The rear closure of a tilting, explosion-proof camera head. It is removed to reach the cameras and their plugs.

Datum: tilt axis, with the head looking forward, mm.
- Head shell: 134 wide, 104 high, open at a plane 36 behind the axis; opening 102 × 88 with corners of 11; four M4 threads, 10 deep, at 124 × 60.
- A lead loops inside the opening, 26 behind the axis.
- When the head tilts, nothing may pass 78 from the axis, where the yoke begins.
- The cheeks beside the head stand 136 apart.
- Flame joint: 12.5 long or more, 0.1 gap on width.
- 10 bar test pressure.
- Rain; edges are touched by hand.
- 60 a year.

Pressure acts on the whole opening: 102 × 88 × 1 MPa = 9 kN, or 2.2 kN on each of four M4 screws, which yield near 5.3 in stainless steel. Four are enough. They are countersunk, so the back stays smooth.

A spigot of 101.9 × 87.9 enters the opening by 13 and makes the flame path. It is set in non-hardening grease, which keeps the rain out. It is hollowed to 94 × 80, which leaves the lead its loop. The back is 6 thick there; as a strip over 80 it sees 80² / (2 × 6²) = 89 MPa, well within 6061-T6.

Outside, the cover is 12 thick and as wide and high as the shell. Its upper and lower rear edges are rounded by 12, which keeps them 66 from the tilt axis. It is milled from plate, spigot side first, and then tumbled, which breaks the edges that the program leaves sharp.

The part in build123d (millimetres):

```python
"""Head cover. z = 0 is the face that lies on the shell, 36 behind the tilt axis; z points to the rear, and x along the axis."""

from functools import cache
from build123d import *

def corners(a, b, about=(0, 0)):
    return [(about[0] + u * a / 2, about[1] + v * b / 2) for u in (-1, 1) for v in (-1, 1)]


CLEAR = {3: 3.4, 4: 4.5, 5: 5.5, 6: 6.6, 8: 9, 10: 11, 12: 13.5}
CONE = 2.24  # countersunk head, in thread diameters
EDGE = 0.5  # lead-in chamfer
SLIP = 0.05  # play of a pilot
SPIGOT = 13
HEAD_W, HEAD_DEEP, HEAD_H, HEAD_R, HEAD_SPLIT, HEAD_ROOM, HEAD_SCREWS = 134, 96, 104, 12, 36, (102, 88), corners(124, 60)
HEAD_WALL = 6


def half_section(outside, bore=None, edge=EDGE):
    """The half section of a round piece, with its square outer corners chamfered."""
    bore = bore or [(0, outside[0][1]), (0, outside[-1][1])]
    plain = [Vector(d / 2, 0, z) for d, z in outside + bore[::-1]]
    plain = [p for p, q in zip(plain, plain[1:] + plain[:1]) if (p - q).length > 1e-6]
    points = []
    for a, p, b in zip(plain[-1:] + plain, plain, plain[1:] + plain[:1]):
        u, v = (p - a).normalized(), (b - p).normalized()
        broken = edge and p.X > 0 and u.X * v.Z - u.Z * v.X > 0.99 and min((p - a).length, (b - p).length) > 1.9 * edge
        points += [p - u * edge, p + v * edge] if broken else [p]
    return Face(Wire.make_polygon(points))


def countersunk(d, depth):
    """The hole for an ISO 10642 screw."""
    points = [(CLEAR[d], -depth), (CLEAR[d], (CLEAR[d] - CONE * d) / 2), (CONE * d, 0)]
    add(Solid.revolve(half_section(points, edge=0), 360, Axis.Z), mode=Mode.SUBTRACT)


def at(points, z=0):
    return Locations(*[(*p, z) for p in points])


@cache
def make_head_cover():
    thick = HEAD_DEEP / 2 - HEAD_SPLIT
    with BuildPart() as cover:
        with BuildSketch(Plane.YZ):
            with Locations((0, -thick)):
                RectangleRounded(HEAD_H, 4 * thick, HEAD_R)
            Rectangle(HEAD_H, 4 * thick, align=(Align.CENTER, Align.MAX), mode=Mode.SUBTRACT)
        extrude(amount=HEAD_W / 2, both=True)
        with BuildSketch():  # spigot
            RectangleRounded(HEAD_ROOM[0] - 2 * SLIP, HEAD_ROOM[1] - 2 * SLIP, 11)
        extrude(amount=-SPIGOT)
        with BuildSketch(Plane.XY.offset(-SPIGOT)):
            RectangleRounded(HEAD_ROOM[0] - 8, HEAD_ROOM[1] - 8, 11)
        extrude(amount=SPIGOT + thick - HEAD_WALL, mode=Mode.SUBTRACT)
        with at(HEAD_SCREWS, thick):
            countersunk(4, thick)
    return cover.part


result = make_head_cover()
```
